The left end of an engraver's gantry rides on this plate, outboard of the rail; 3,000 a year. Positions are (along, up) in mm from the rail's axis. Two upper wheels turn on M5 bolts at (±26.5, 19.85); two lower ones sit on eccentric bushes with 7.4 mm bosses, 2.5 mm long, at (±19.6, -19.85). A NEMA 17 motor, 0.42 N m, hangs outside at (0, 19.85): pilot 22 mm, M3 threads on a 31 mm square, a 16 mm pulley already on its shaft. The 20 mm square beam butts on the inner face at (0, 58) with one M5 screw and two 2 mm dowels, standing out 1.8 mm, at (±7.5, 65.5). A 6 mm belt leaves 6.5 to 10 mm below the beam's centre. A 6 mm cable bundle is tied to the outer face beside the beam, 25 mm off centre. Travel stops meet the edges at ±38. The rail load is 15 N, 13 mm from the plate's middle.

Everything here is a hole pattern in one plane, so the plate is laser-cut from 3 mm 5052-H32. The holes for wheels, motor screws and dowels are then machined in one set-up, because they set how the gantry runs.

The load bends the plate with 15 x 13 = 195 N mm. At the narrow part beside the beam, about 38 mm of metal remains, which gives 195 / 57 = 3.4 MPa.

- The motor's pilot hole is 22.3 mm, so the motor goes in with its pulley fitted.
- The lower wheel holes are 7.5 mm, so the eccentrics turn in them.
- The dowel holes are 2.03 mm and blind, 2.4 mm deep. With them the beam cannot roll on its single screw.
- A window of 6.6 x 3.5 mm lets the belt out under the beam's screw.
- Pairs of 4 mm holes take the cable ties.

The outline is 76 x 100 mm, and its widest part meets the stops. The plate is anodised red.

The model, in FreeCAD:

```python
"""Motor plate."""

import FreeCAD as App
import Part
from FreeCAD import Vector

CLEAR = {2.5: 2.9, 3: 3.4, 5: 5.5}  # ISO 273 clearance holes
SINK_D = 6.8  # countersink for ISO 10642 M3
PROFILE = 20  # 20-series V-slot, slotted on two opposite faces
HALF = PROFILE / 2
SLOT_MOUTH = 9.2
LAND = 7.5  # the dowels sit in the solid corners of the beam's section
BELT_WAY_W, BELT_WAY_FLOOR = 6.6, 6.5  # the belt's way out, between the end screw and the profile's face
TYRE_D = 24
TYRE_FLAT = 5
PRELOAD = 0.05  # the eccentrics press each tyre so far into the slot's V
WHEEL_ROW = HALF + (TYRE_D + TYRE_FLAT - SLOT_MOUTH) / 2 - PRELOAD
BELT_WHEELS = 26.5
GANTRY_WHEELS = 19
AXLE_HOLE = 5.1
ECCENTRIC_THROW = 0.6
ECCENTRIC_HOLE = 7.5
PLATE_T = 3
MOTOR_HOLES = 31
MOTOR_PILOT = 22
PILOT_PLAY = 0.15
BEAM_RISE = 58
PLATE_HALF = 38
GANTRY_EDGE = [(28.5, -32), (32.5, -23), (32.5, -16), (PLATE_HALF, -5), (PLATE_HALF, 25), (27.5, 41), (27.5, 59), (19, BEAM_RISE + HALF)]
PLATE_CORNER = 2
SPARE_X, SPARE_HOLE = 12.8, 3  # two plain holes flank the beam
DOWEL_HOLE, DOWEL_HOLE_DEPTH, DOWEL_LEAD_IN = 2.03, 2.4, 0.2  # reamed, and blind
TIE_X, TIE_ROWS, TIE_HOLE = 20.5, (48.5, 56.5), 4
VENT_PITCH, VENT_L, VENT_W, VENT_Y = 9.5, 19, 3.5, -14.5


def square(half):
    return [(x, y) for x in (-half, half) for y in (-half, half)]


def mirrored(edge):
    """A whole outline from its right half."""
    return edge + [(-x, y) for x, y in reversed(edge)]


DOWEL_SPOTS = [(x, BEAM_RISE + LAND) for x in (-LAND, LAND)]
MOTOR_SCREWS = [(x, WHEEL_ROW + y) for x, y in square(MOTOR_HOLES / 2)]


def round_corners(solid, radius):
    """Fillet all the upright edges of a prism."""
    return solid.makeFillet(radius, [e for e in solid.Edges if e.BoundBox.ZLength > PLATE_T / 2])


def cylinders(spots, radius, depth=PLATE_T):
    return [Part.makeCylinder(radius, depth, Vector(x, y, 0)) for x, y in spots]


def end_holes(top):
    """The end screw's hole, and above it the belt's way out; the plate takes both turned over, with the belt below."""
    screw = Part.makeCylinder(CLEAR[5] / 2, PLATE_T)
    belt_way = Part.makeBox(BELT_WAY_W, top - BELT_WAY_FLOOR, PLATE_T, Vector(-BELT_WAY_W / 2, BELT_WAY_FLOOR, 0))
    return [screw, round_corners(belt_way, 0.4)]


def vent(x):
    r = VENT_W / 2
    low = VENT_Y - VENT_L / 2 + r
    high = VENT_Y + VENT_L / 2 - r
    outline = Part.Wire([
        Part.LineSegment(Vector(x + r, low, 0), Vector(x + r, high, 0)).toShape(),
        Part.Arc(Vector(x + r, high, 0), Vector(x, high + r, 0), Vector(x - r, high, 0)).toShape(),
        Part.LineSegment(Vector(x - r, high, 0), Vector(x - r, low, 0)).toShape(),
        Part.Arc(Vector(x - r, low, 0), Vector(x, low - r, 0), Vector(x + r, low, 0)).toShape(),
    ])
    return Part.Face(outline).extrude(Vector(0, 0, PLATE_T))


def wheel_spots(spread):
    """The two upper wheels, then the two lower ones on eccentrics, from the rail's axis."""
    return [(-BELT_WHEELS, WHEEL_ROW), (BELT_WHEELS, WHEEL_ROW), (-spread, -WHEEL_ROW), (spread, -WHEEL_ROW)]


def eccentric_spots(spread):
    return [(side * (spread + ECCENTRIC_THROW), -WHEEL_ROW) for side in (-1, 1)]


def gantry_blank():
    """What the laser cuts of a gantry plate."""
    points = [Vector(x, y, 0) for x, y in mirrored(GANTRY_EDGE)]
    blank = Part.Face(Part.makePolygon(points + points[:1])).extrude(Vector(0, 0, PLATE_T))
    blank = round_corners(blank, PLATE_CORNER)
    turned_over = App.Placement(Vector(0, BEAM_RISE, 0), App.Rotation(Vector(0, 0, 1), 180))
    holes = [hole.transformed(turned_over.toMatrix()) for hole in end_holes(HALF)]
    holes += cylinders([(x, y) for x in (-TIE_X, TIE_X) for y in TIE_ROWS], TIE_HOLE / 2)
    holes += cylinders([(-SPARE_X, BEAM_RISE), (SPARE_X, BEAM_RISE)], SPARE_HOLE / 2)
    holes += [vent(x) for x in (-VENT_PITCH, 0, VENT_PITCH)]
    return blank.cut(holes)


def wheel_plate(blank, spread):
    """A plate with its wheel holes; z = 0 is the side toward the wheels."""
    holes = cylinders(wheel_spots(spread)[:2], AXLE_HOLE / 2)
    holes += cylinders(eccentric_spots(spread), ECCENTRIC_HOLE / 2)
    return blank.cut(holes)


def cut_motor_holes(plate):
    holes = cylinders([(0, WHEEL_ROW)], MOTOR_PILOT / 2 + PILOT_PLAY)
    holes += cylinders(MOTOR_SCREWS, CLEAR[3] / 2)
    sinks = [Part.makeCone(SINK_D / 2, CLEAR[3] / 2, (SINK_D - CLEAR[3]) / 2, Vector(x, y, 0)) for x, y in MOTOR_SCREWS]
    return plate.cut(holes).cut(sinks)


def cut_dowel_holes(plate):
    holes = cylinders(DOWEL_SPOTS, DOWEL_HOLE / 2, DOWEL_HOLE_DEPTH)
    lead_ins = [Part.makeCone(DOWEL_HOLE / 2 + DOWEL_LEAD_IN, DOWEL_HOLE / 2, DOWEL_LEAD_IN, Vector(x, y, 0)) for x, y in DOWEL_SPOTS]
    return plate.cut(holes).cut(lead_ins)


plate = wheel_plate(gantry_blank(), GANTRY_WHEELS)
plate = cut_motor_holes(plate)
plate = cut_dowel_holes(plate)

result = plate
Part.show(result)
```
